A mower's 5.6 kg battery lies on a flat steel deck, held down by a shelf, and slides out towards a removable hood for service. This part stops it from sliding out by itself. From the battery's middle, its end face is 83.5 mm away and the hood's inner face 111 mm at deck level. The deck has two 6.6 mm holes with M6 nuts welded beneath, 97.5 mm from the middle and 60 apart. The battery's terminals, with their rubber boots, lie in two notches in the same end, 66 mm and more to each side and over 50 mm up. Reckon with 3 g on rough ground, which is 165 N. It must come off with one spanner. 150 a year.

Between battery and hood there are 27 mm, and a bolt head has to fit in as well. A folded angle uses that room best: an upright leg 0.5 mm behind the battery and a foot that points to the hood, where a spanner reaches both bolts. The foot is 22.5 deep overall and ends more than 4 mm short of the hood.

It is laser-cut from 2 mm mild steel and folded once. The leg is 80 wide, so it stays between the terminals, and 26 high, well under them. If the battery pushes at its very top, 165 N x 26 mm = 4.3 N·m bends it at the fold. With 53 mm³ there, that is 81 MPa, a third of yield.

The free corners are rounded, because hands work here at each battery change, and the part is powder-coated.

CAD program (build123d, mm):

```python
"""Battery stop. An angle behind the battery, about whose middle it is drawn."""

from build123d import *

WALL_T = 2
BATTERY = (181, 167, 77)
BATTERY_STOP = (80, 22.5, 26)
STOP_BOLTS = ((-30, 97.5), (30, 97.5))
CLEAR = {3: 3.4, 4: 4.5, 5: 5.5, 6: 6.6, 8: 9, 10: 11}


def holes(points, d, plane=Plane.XY):
    """Through holes in a plate."""
    add([Solid.make_cylinder(d / 2, 30, Plane(plane.from_local_coords((*p, -15)), z_dir=plane.z_dir)) for p in points], mode=Mode.SUBTRACT)


def fold(plane, a, b, t, angle, radius=None):
    """Bends the sheet that lies on plane along its edge a to b (the sheet is on the left; a positive angle folds up).
    Gives the flange's plane: its origin is the middle of the bend's end, x runs towards a, and y away from the bend."""
    a, b, up = plane.from_local_coords(a), plane.from_local_coords(b), plane.z_dir
    radius, way = radius or t, (a - b).normalized()
    hinge = Axis((a + b) / 2 + up * (t + radius if angle > 0 else -radius), way if angle > 0 else -way)
    add(Solid.revolve(Face(Wire.make_polygon([a, b, b + up * t, a + up * t])), abs(angle), hinge))
    turn = Axis((0, 0, 0), hinge.direction)
    return Plane(hinge.position + ((a + b) / 2 - hinge.position).rotate(turn, abs(angle)), x_dir=way, z_dir=up.rotate(turn, abs(angle)))


def flange(plane, width, length, t, corner=0):
    """A plain flange on the plane that fold gives."""
    with BuildSketch(plane) as face:
        Rectangle(width, length, align=(Align.CENTER, Align.MIN))
        if corner:
            fillet(face.vertices().group_by(Axis.Y)[-1], corner)
    extrude(face.sketch, t, dir=plane.z_dir)


(width, foot, height), edge = BATTERY_STOP, BATTERY[1] / 2 + 0.5 + 2 * WALL_T
with BuildPart() as stop:
    flange(Plane((0, edge, 0)), width, foot - 2 * WALL_T, WALL_T, 4)
    flange(fold(Plane.XY, (-width / 2, edge), (width / 2, edge), WALL_T, 90), width, height - 2 * WALL_T, WALL_T, 4)
    holes(STOP_BOLTS, CLEAR[6])

result = stop.part
```
